A gloved finger presses this lever to pull a spring-loaded locking pin out of its hole, which it enters by 10 mm, so that a panel lifter's frame can turn. From the lever's fulcrum, a 5 mm pin, the locking pin's axis is 16 mm away; it moves straight up and carries a 5 mm cross pin level with the fulcrum at rest. The spring pushes back with about 60 N. The lever works in a slot 5.6 mm wide. Beyond the locking pin's axis the slot's floor is 7.7 mm below the fulcrum. From that axis towards the finger it is 14 mm below, and it ends 6.8 mm past the fulcrum. These floors are the stops, and the lever must swing 35 degrees between them. Indoor use, 200 a year.

Swung through 35 degrees, a 16 mm arm lifts the pin by 16 x tan 35 = 11.2 mm, which frees the 10 mm that stand in the hole. The pin rises straight while the lever turns, so its distance along the lever grows from 16 to 19.5 mm. An open fork, 5.2 mm wide, lets the cross pin slide and lets the lever be pushed on from the side.

The two floors set the body's depth at 15 mm: it rests 0.2 mm above one and meets the other at 35 degrees. The finger end is centred 60 mm from the fulcrum, so 60 N at the pin takes about 16 N of finger force at the start. At 35 degrees the fork bears aslant on the cross pin, with 60 / cos 35 = 73 N at 19.5 mm, and the finger needs about 24 N, square to the lever. It widens to an 18 mm round behind a 12 mm neck.

The lever is laser-cut from 5 mm S355, which leaves 0.6 mm of play in the slot. Tumbling takes off the sharp edges, and blackening adds hardly any thickness to the fork.

CAD program (build123d, mm):

```python
"""Index lever. Pressed down, its fork lifts the index pin. The origin is the fulcrum."""

import math
from build123d import *

LEVER_ARM = 16
LEVER_L = 60
LEVER_T = 5
LEVER_H = 15
LEVER_PIN_D = 5


def belt(*wheels):
    """An outline that runs anticlockwise round circles (x, y, r) like a belt; a negative radius is a hollow corner."""
    runs = []
    for (x, y, r), (u, v, s) in zip(wheels, wheels[1:] + wheels[:1]):
        way = math.atan2(v - y, u - x) + math.asin((r - s) / math.hypot(u - x, v - y))
        out = Vector(math.sin(way), -math.cos(way))
        runs.append((Vector(x, y) + out * r, Vector(u, v) + out * s))
    with BuildSketch() as outline:
        with BuildLine():
            for (a, b), (c, _) in zip(runs, runs[1:] + runs[:1]):
                Line(a, b)
                if (c - b).length > 1e-6:
                    TangentArc(b, c, tangent=(b - a).normalized())
        make_face()
    return outline.sketch


half, nose = LEVER_H / 2, LEVER_ARM + 12
with BuildPart() as lever:
    with BuildSketch():
        add(belt((nose - 2, half - 2, 2), (-20, 0, half), (-42, half + 28.5, -30), (-LEVER_L, 0, 9), (-42, -half - 28.5, -30), (-20, 0, half), (nose - 2, 2 - half, 2)))
        Circle(LEVER_PIN_D / 2 + 0.1, mode=Mode.SUBTRACT)
        with Locations((nose, 0)):
            SlotCenterToCenter(2 * (nose - LEVER_ARM + 0.5), LEVER_PIN_D + 0.2, mode=Mode.SUBTRACT)
    extrude(amount=LEVER_T)

result = lever.part
```
